Design the outer pivot housing of a welded suspension arm. It turns in a fork on the wheel carrier of a 600 kg off-road robot.

- Fork: 72.0 mm between its faces. Its root is 29 mm from the pivot axis.
- In the fork an M10 bolt clamps a steel sleeve, 71.8 mm long and 15.9 mm in diameter.
- Bearings: two bought flanged polymer bushes, 16 mm bore, 22 mm outside, body 20 mm long. The flange is 3 mm thick and 28 mm in diameter.
- Two 22 mm steel tubes are welded to the housing. Their axes cross the pivot axis 12.1 mm either side of its middle and splay 15° each.
- Load: 3.4 kN across the axis in a bump; 1.6 kN along it under full drive.
- It swings through 23°, in mud and water.
- 720 a year.

Bush, fork and sleeve settle most of the length. With both flanges the housing has to be a little shorter than the sleeve, or the bolt would clamp the bushes and lock the pivot. At 65.4 mm plus two flanges of 3 mm it measures 71.4 mm, which leaves 0.4 mm of end play.

I make it from S355 tube 28 x 3.5 mm. Its 21 mm bore leaves metal to open it to 22 mm after welding; the model shows it finished. The end face then backs the 28 mm flange almost to its rim, which takes the force along the axis. The 3 mm wall gives the weld enough metal, and 15 mm remains to the fork's root.

The two legs reach about 27 mm from the middle where they meet the tube, so some 5 mm stays free at each end for the weld.

The ends are faced and chamfered by 0.5 mm, so that the bushes start straight. Welding pulls a thin tube out of round, so the bore is opened to 21.8 mm and reamed to 22 H7 afterwards. Its chamfers are cut after that, as the opening would take earlier ones away, and only then does it take the press fit.

The model, in build123d:

```python
"""Arm eye."""

from build123d import *

LEAD_IN = 0.5  # chamfer on bores and tube ends
EYE_TUBE = 28
EYE_TUBE_BORE = 22
BUSH_FLANGE = 3
END_PLAY = 0.4
LUG_SPAN = 196
FORK_SPAN = 72
LUG_PLAY = 0.4
FORK_PLAY = 0.2
PIVOT_SLEEVE = LUG_SPAN - LUG_PLAY
UPRIGHT_SLEEVE = FORK_SPAN - FORK_PLAY


def outline(points, plane=Plane.XY, radius=0):
    with BuildSketch(plane) as sketch:
        Polygon(*points, align=None)
        if radius:
            fillet(sketch.vertices(), radius)
    return sketch.sketch


def turned(profile, mode=Mode.ADD):
    """Revolves (diameter, z) points about z."""
    revolve(outline([(d / 2, z) for d, z in profile], Plane.XZ), Axis.Z, mode=mode)


PIVOT_TUBE_LENGTH, ARM_EYE_LENGTH = (sleeve - 2 * BUSH_FLANGE - END_PLAY for sleeve in (PIVOT_SLEEVE, UPRIGHT_SLEEVE))
outer = EYE_TUBE
bore = EYE_TUBE_BORE
length = ARM_EYE_LENGTH
mouth = LEAD_IN

h, lead = length / 2, LEAD_IN
with BuildPart() as part:
    turned([(bore + 2 * mouth, -h), (outer - 2 * lead, -h), (outer, lead - h), (outer, h - lead), (outer - 2 * lead, h),
            (bore + 2 * mouth, h), (bore, h - mouth), (bore, mouth - h)])

result = part.part
```
